This cover gives a robot's foot the look of a low shoe and keeps knocks off the ankle's linkage. From the ankle's roll pin, y backward and z up, the foot plate's top is at z = -31. The plate is 5 mm thick and reaches from y = -137 to 56 and 36 mm to each side. It has five 3.4 mm screw holes, at x = ±18, y = -95, at x = ±20, y = -45 and at x = 0, y = 46, with wells for the heads in its underside; the 5 mm sole below is open under each. A rib 18 mm wide stands on it from y = -24 to 36, up to z = 21. Two rods end beside the rib at y = 28, z = 15, with eyes 19 mm across. The shin's fork, 48 mm wide, turns on a pin at z = 15. The foot pitches from 50 degrees one way to 40 the other and rolls 25 each way. The cover bears no weight but gets kicked on stage. It must come off for service. 100 a year are needed, in paint.

At 100 a year a mould for this curved shape does not pay, so it is sintered in PA12, smoothed and painted. The wall is 2 mm.

The shell is open below and drops over the foot plate. It is 206 mm long and 80 mm wide. At its widest the inside clears the plate's sides by about 2 mm, and from y = -20 to -40 by some 1.25 mm. For this its half width is 36 mm at y = -38 and 34 mm at y = 0; with 1 mm less, only some 0.25 mm would be left, which sintering can use up, and the shell might jam there. Its lower edge is level with the plate's underside.

The toe stays low and the sides rise towards the heel. A wide scoop from y = -34 backward keeps the rim below the fork and the rod ends as the foot tilts; behind it a heel tab stands up. The scoop leaves the top open, so the rib stands free in it. It also leaves the linkage bare from the side: beside the rods the rim lies at z = -4, and their eyes reach from 5.5 to 24.5, so knocks would get through. A hard wall of that height would stand in the tilting fork's way, so a collar of soft neoprene foam, 6 mm thick, runs along each side from y = -20 to 42, up to z = 25. It softens a knock rather than stops it, and gives way to the fork. Only its lowest 10 mm are glued, with contact adhesive after painting, to the shell's outside from z = -17 to -7, just below the rim, so that it folds down from the rods' screws and the fork's pin, which go in from the side at z = 15.

Five posts, 8.4 mm across, run from the plate's top to the shell. Tapping screws come up through the plate into them, so no screw shows from above and the posts set the shell's height. The heel's post, at y = 46, needs more than its top to hold it: the scoop cuts the tab's top away as far as y = 47, so only the post's rear 3 mm meet the shell there, and a kick could crack them. A web 3 mm thick therefore ties this post to the heel's rear wall, from z = -30, 1 mm clear of the plate, up to the tab's top. The shell closes round the ankle, so it comes off only once the foot is off the shin. The model leaves out the foam collars.

CAD program (build123d, mm):

```python
"""Shoe. A low shoe, open round the ankle, with a heel tab. Its two foam collars are glued on after painting, and aren't drawn."""

import math
from functools import cache, partial
from build123d import *

ANKLE_Z = 41  # ankle roll pin above the floor
X, Y, Z = Vector(1, 0, 0), Vector(0, 1, 0), Vector(0, 0, 1)
HEAD = (Align.CENTER, Align.CENTER, Align.MAX)
FAR = 400


def seat(point, way, across=None):
    """A place whose z points along way and whose x points along across."""
    return Location(Plane(point, x_dir=across or (Y if abs(Vector(way).X) > 0.9 else X), z_dir=way))


def rounded(*corners):
    """Circles (u, v, r) that round the corners (u, v, r) of an anticlockwise outline; hollow corners get a negative r."""
    circles = []
    for before, (u, v, *r), after in zip(corners[-1:] + corners[:-1], corners, corners[1:] + corners[:1]):
        a, b = (Vector(p[0] - u, p[1] - v).normalized() for p in (before, after))
        radius = r[0] if r else 0
        centre = Vector(u, v) + (a + b) * (radius / abs(a.cross(b).Z))
        circles.append((centre.X, centre.Y, math.copysign(radius, b.cross(a).Z)))
    return circles


def oblong(u0, u1, v0, v1, r=0):
    return rounded((u0, v0, r), (u1, v0, r), (u1, v1, r), (u0, v1, r))


def outline(axis, level, circles):
    """The face inside a belt that runs anticlockwise round circles (u, v, r). Across x, u and v are y and z; across y, x and z; across z, x and y."""
    lift = lambda p: {"x": Vector(level, p.X, p.Y), "y": Vector(p.X, level, p.Y), "z": Vector(p.X, p.Y, level)}[axis]
    if len(circles) == 1:
        return Face(Wire.make_circle(circles[0][2], Plane(lift(Vector(*circles[0][:2])), z_dir={"x": X, "y": Y, "z": Z}[axis])))
    runs = []
    for (u, v, r), (p, q, t) in zip(circles, [*circles[1:], circles[0]]):
        out = math.atan2(q - v, p - u) - math.acos((r - t) / math.hypot(p - u, q - v))
        normal = Vector(math.cos(out), math.sin(out))
        runs.append((Vector(u, v) + normal * r, Vector(p, q) + normal * t, out))
    edges = []
    for (u, v, r), (_, arrive, came), (leave, end, goes) in zip(circles, runs[-1:] + runs[:-1], runs):
        if (arrive - leave).length > 1e-5:
            half = came + ((goes - came) % math.tau if r > 0 else -((came - goes) % math.tau)) / 2
            edges.append(Edge.make_three_point_arc(lift(arrive), lift(Vector(u + r * math.cos(half), v + r * math.sin(half))), lift(leave)))
        if (end - leave).length > 1e-5:
            edges.append(Edge.make_line(lift(leave), lift(end)))
    return Face(Wire(edges))


def pad(axis, low, high, circles, mode=Mode.ADD):
    """Extrudes an outline along an axis from low to high."""
    return extrude(outline(axis, low, circles), high - low, dir={"x": X, "y": Y, "z": Z}[axis], mode=mode)


pocket = partial(pad, mode=Mode.SUBTRACT)


def holes(places, d, depth):
    """Plain holes down from each place."""
    with Locations(*places):
        Cylinder(d / 2, depth, align=HEAD, mode=Mode.SUBTRACT)


SOLE = 5
FOOT_PLATE = 5
SHOE_SCREWS = [seat((x, y, SOLE - ANKLE_Z), -Z) for x, y in ((-18, -95), (18, -95), (-20, -45), (20, -45), (0, 46))]
WALL = 2
ALONG_Y = seat((0, 0, 0), -Y, X)


def evened(rows, count):
    """Rows at even steps, on curves that pass through the given ones and never overshoot them."""
    steps = [math.hypot(b[0] - a[0], max(abs(v - u) for u, v in zip(a[1:5], b[1:5]))) for a, b in zip(rows, rows[1:])]
    rates = [[(v - u) / h for u, v in zip(a, b)] for a, b, h in zip(rows, rows[1:], steps)]
    slopes = [rates[0], *([2 * p * q / (p + q) if p * q > 0 else 0 for p, q in zip(a, b)] for a, b in zip(rates, rates[1:])), rates[-1]]
    out = []
    for i in range(count):
        run, k = i * sum(steps) / (count - 1), 0
        while k < len(steps) - 1 and run > steps[k]:
            run, k = run - steps[k], k + 1
        t, h = run / steps[k], steps[k]
        out.append([(1 + 2 * t) * (1 - t) ** 2 * a + t * (1 - t) ** 2 * h * p + t * t * (3 - 2 * t) * b + t * t * (t - 1) * h * q for a, b, p, q in zip(rows[k], rows[k + 1], slopes[k], slopes[k + 1])])
    return out


def section_at(z, x0, x1, y0, y1, front, rear, points):
    """An outline across z whose front and rear halves are as full as their powers: 2 an ellipse, 5 nearly square."""
    ring_points = []
    for k in range(points):
        c, s = math.cos(turn := math.tau * (k + 0.5) / points + math.pi / 2), math.sin(turn)
        n = rear if s > 0 else front
        reach = (abs(c) ** n + abs(s) ** n) ** (-1 / n)
        ring_points.append(Vector((x0 + x1 + (x1 - x0) * c * reach) / 2, (y0 + y1 + (y1 - y0) * s * reach) / 2, z))
    return Wire([Edge.make_spline(ring_points, periodic=True, parameters=list(range(points + 1)))])


@cache
def body(rows, wall=0.0, closed=(True, True), count=16, points=24):
    """A smooth solid through rows (z, x0, x1, y0, y1, front power, rear power). With a wall: the room inside it, which runs past an end that isn't closed."""
    rows = evened(sorted((*row, row[-1])[:7] for row in rows), count)
    if wall:
        inner = []
        for k, row in enumerate(rows):
            a, b = rows[max(k - 1, 0)], rows[min(k + 1, count - 1)]
            inner.append([row[0], *(row[i] + (1 if i % 2 else -1) * wall * math.hypot(1, (b[i] - a[i]) / (b[0] - a[0])) for i in range(1, 5)), *row[5:]])
        low, high = (rows[k][0] + way * (wall if shut else -1) for k, way, shut in ((0, 1, closed[0]), (-1, -1, closed[1])))
        fits = [row for row in inner if min(row[2] - row[1], row[4] - row[3]) > 3]
        rows = [row for row in fits if min(low, high) + 1 < row[0] < high - 1] if wall > 0 else fits[1:-1]
        for level, end, other, place in ((low, fits[0], fits[1], 0), (high, fits[-1], fits[-2], count)):
            if end in (inner[0], inner[-1]):
                t = (level - end[0]) / (other[0] - end[0])
                rows[place:place] = [[u + (v - u) * t for u, v in zip(end, other)]]
        rows = evened(rows, count)
    return Solid.make_loft([section_at(*row, points) for row in rows])


def prism(axis, low, high, circles):
    return Solid.extrude(outline(axis, low, circles), {"x": X, "y": Y, "z": Z}[axis] * (high - low))


def block(x=(-FAR, FAR), y=(-FAR, FAR), z=(-FAR, FAR)):
    return prism("z", *z, oblong(*x, *y))


def drum(place, r, low, high, edge=0):
    """A barrel about the place's z, with rounded edges."""
    barrel = Solid.make_cylinder(r, high - low, Plane.XY.offset(low))
    return place * (barrel.fillet(edge, barrel.edges().filter_by(GeomType.CIRCLE)) if edge else barrel)


def cut(*tools):
    add(list(tools), mode=Mode.SUBTRACT)


def bosses(places, d, inside, long=70):
    """Posts from each place out to the shell."""
    add([(drum(place, d / 2, 0, long) & inside) for place in places])


def pilots(places, d, depth):
    """Holes in which tapping screws cut their thread."""
    holes([p * Rot(180, 0, 0) for p in places], round(0.8 * d, 1), depth)


def facing(places, through=0):
    """The places that look the other way, so far behind them."""
    return [p * Pos(0, 0, -through) * Rot(180, 0, 0) for p in places]


BOSS = 8.4
SHOE_BASE = SOLE - ANKLE_Z
SHOE_ROWS = tuple((-y, -half, half, SHOE_BASE - high, SHOE_BASE + high, n) for y, half, high, n in (
    (-143, 10, 7, 2.4), (-139, 22, 13, 2.6), (-126, 34, 19, 2.8), (-100, 40, 25, 2.8), (-70, 39, 35, 2.6), (-38, 36, 50, 2.5), (0, 34, 54, 2.8), (35, 33, 58, 3.2), (52, 27, 60, 3.2), (60, 17, 58, 3), (63, 7, 52, 2.6)))

with BuildPart() as part:
    add(ALONG_Y * body(SHOE_ROWS, count=22) & block(z=(SHOE_BASE, FAR)))
    cut(ALONG_Y * body(SHOE_ROWS, WALL, count=22))
    pocket("x", -FAR, FAR, rounded((-34, 41), (-34, 5, 8), (-10, -7, 20), (35, -3, 12), (57, 41)))
    pocket("z", -12, 40, oblong(-12, 12, -30, 42, 4))
    places = facing(SHOE_SCREWS, FOOT_PLATE)
    bosses(places, BOSS, ALONG_Y * body(SHOE_ROWS, WALL / 2, count=22))
    add(block((-1.5, 1.5), (49, FAR), (-30, FAR)) & ALONG_Y * body(SHOE_ROWS, WALL / 2, count=22))  # web from the heel's post to the rear wall
    pilots(places, 2.9, 8)

result = part.part
```
